We need the body that encloses a wheel's gearmotor and contains an internal explosion, tested at 1.5 MPa. Measure inboard from the frame plate's outer face, along the axle.

- The bearing housing closes the outer end with a 69.9 spigot, 24.1 long. An adapter of the same diameter follows, to 32.1. Six M4 screws come in on a 80 circle, one of them 25 degrees clockwise from the top, seen from outside.
- The frame's hole is 90.5, through 9.5 of plate.
- The gearmotor is 62 across and ends at 202.
- An 8 thick cap closes the inner end with a 65.9 spigot, 12 long, and six M4 on 76. Everything must end before 216.
- An M25 x 1.5 socket points up at 176, seated 41 above the axis, and needs five threads.
- From 10.5 inboard, the belly plate lies 44.1 below the axis.

Keep 3 mm of metal round blind holes. It works outdoors. We need 240 a year.

The belly limits the radius to 44.1, so the body is 86 across and clears it by 1.1. A 66 bore leaves 2 round the gearmotor and a 10 wall, in which the M4 holes on 76 keep 3 of metal on both sides. Pressure is no problem: even where the wall is down to 8, it gives 1.5 x 35 / 8 = 6.6 MPa.

At the outer end the bore opens to 70. There an 86 outside would leave only 1 mm beyond the screws on 80, so a collar of 90 restores 3. It is 10 long and ends before the belly plate begins. But these holes are drilled 8.4 deep, and from the drill's edge to the corner behind the collar only 2.1 are left, so the 3 is missed there. The drill must stop at 7.3, which leaves 3.0, and a bottoming tap must cut the thread 6 deep.

The 70 bore stops at 32.3, which is 0.2 beyond the adapter, so the end face closes first. The tube is 205.1 long; with its cap it ends at 213.1. A milled flat, 34 long, seats the socket and leaves 8 of wall for its five threads. It is only 25.9 wide, too narrow for a gasket round the 25 hole, so a sealant on the threads must keep the water out.

All the fits are round, so I turn it from S355 hollow bar at both ends, then drill, tap and nickel-plate it.

The part in build123d (millimetres):

```python
"""Drive tube. Z runs outward along the axle from the tube's inner end, so the frame plate's outer face is at 205.1; Y is up."""

from math import cos, radians, sin
from build123d import *

SKIN = 1.9
PITCH = {2.5: 0.45, 3: 0.5, 4: 0.7, 5: 0.8, 6: 1, 8: 1.25, 10: 1.5, 12: 1.75}
MOTOR_ENTRY = 25
SHIM = (20, 46, 2)
HUB_PHASE = 35
DECK_Y = 277
CORNER = 57
WELL_Y = DECK_Y - CORNER
WELL_IN = WELL_Y - SKIN
FRAME_Y = WELL_IN - SHIM[2]  # the frame plate's outer face, from the robot's middle
DRIVE_D = 86
DRIVE_BORE = 66
DRIVE_SPIGOT = 70
DRIVE_COLLAR = (90, 10)
DRIVE_SOCKET_UP = 41
DRIVE_FLAT = 34
DRIVE_Y = 11
DRIVE_SOCKET_Y = 40
ADAPTER_Y = 184


def ring(d, count, first=0):
    """Points on a bolt circle."""
    return [(d / 2 * cos(a), d / 2 * sin(a)) for a in (radians(first + k * 360 / count) for k in range(count))]


DRIVE_SCREWS = ring(80, 6, HUB_PHASE + 30)
DRIVE_CAP_SCREWS = ring(76, 6)
CUT, MIDDLE = Mode.SUBTRACT, ((0, 0),)


def aside(y, x=0, z=0, way=-1):
    """A plane that looks along -Y (way -1) or +Y (way 1), with its y along Z."""
    return Plane((x, y, z), (-way, 0, 0), (0, way, 0))


def outline(points, on=Plane.XY):
    """A polygon; a third number rounds that corner."""
    area = sum(a[0] * b[1] - a[1] * b[0] for a, b in zip(points, [*points[1:], points[0]]))
    with BuildSketch(on) as sketch:
        Polygon(*[p[:2] for p in (points if area > 0 else points[::-1])], align=None)
        for x, y, radius in (p for p in points if len(p) > 2):
            fillet(sketch.vertices().sort_by_distance((x, y, 0))[0], radius)
    return sketch.sketch


def block(size, z0, z1, at=MIDDLE, on=Plane.XY, mode=Mode.ADD):
    """Rectangles of (length, width) or (length, width, corner radius), from z0 to z1."""
    with BuildSketch(on.offset(z0)) as sketch:
        with Locations(*at):
            RectangleRounded(*size) if len(size) > 2 else Rectangle(*size)
    extrude(sketch.sketch, z1 - z0, mode=mode)


def disc(d, z0, z1, at=MIDDLE, on=Plane.XY, mode=Mode.ADD):
    with BuildSketch(on.offset(z0)) as sketch:
        with Locations(*at):
            Circle(d / 2)
    extrude(sketch.sketch, z1 - z0, mode=mode)


def holes(d, z0, z1, at=MIDDLE, on=Plane.XY):
    disc(d, z0, z1, at, on, CUT)


def turned(*steps, mode=Mode.ADD):
    """Revolves a section of (diameter, z) corners about Z; a third number chamfers that corner."""
    corners, points = [Vector(s[0] / 2, s[1]) for s in steps], []
    for k, (step, corner) in enumerate(zip(steps, corners)):
        beside = (corners[k - 1], corners[(k + 1) % len(steps)])
        points += [corner + (other - corner).normalized() * step[2] for other in beside] if len(step) > 2 else [corner]
    revolve(outline([(p.X, p.Y) for p in points], Plane.XZ), Axis.Z, mode=mode)


def shaped_holes(steps, z, way, at, on):
    """Holes of one section (diameter, depth), from height z upward (way 1) or downward (way -1)."""
    with BuildPart(mode=Mode.PRIVATE) as tool:
        turned(*[(d, z + way * depth) for d, depth in steps])
    with Locations(*[on.location * Pos(x, y) for x, y in at]):
        add(tool.part, mode=CUT)


def tapped(m, z0, z1, at=MIDDLE, on=Plane.XY):
    """Blind tapped holes from the face at z0 to z1; the drill goes two pitches further."""
    core, deep = m - PITCH[m], abs(z1 - z0)
    drilled = deep + 2 * PITCH[m]
    shaped_holes([(0, 0), (m, 0), (m, deep), (core, deep), (core, drilled), (0, drilled + 0.3 * core)], z0, 1 if z1 > z0 else -1, at, on)


length, step = FRAME_Y - DRIVE_Y, ADAPTER_Y - DRIVE_Y - 0.2  # the step stays clear, so that the end face closes
top, (collar, wide) = aside(DRIVE_D / 2, z=DRIVE_SOCKET_Y - DRIVE_Y, way=1), DRIVE_COLLAR
with BuildPart() as tube:
    turned((DRIVE_BORE, 0, 1), (DRIVE_D, 0, 0.5), (DRIVE_D, length - wide), (collar, length - wide, 1), (collar, length, 0.5), (DRIVE_SPIGOT, length, 0.8),
           (DRIVE_SPIGOT, step), (DRIVE_BORE, step))
    block((DRIVE_D, DRIVE_FLAT), DRIVE_SOCKET_UP - DRIVE_D / 2, 0, on=top, mode=CUT)  # the socket's seat
    holes(MOTOR_ENTRY, -14, 0, on=top)
    tapped(4, 0, 10, DRIVE_CAP_SCREWS)
    tapped(4, length, length - 7, DRIVE_SCREWS)

result = tube.part
```
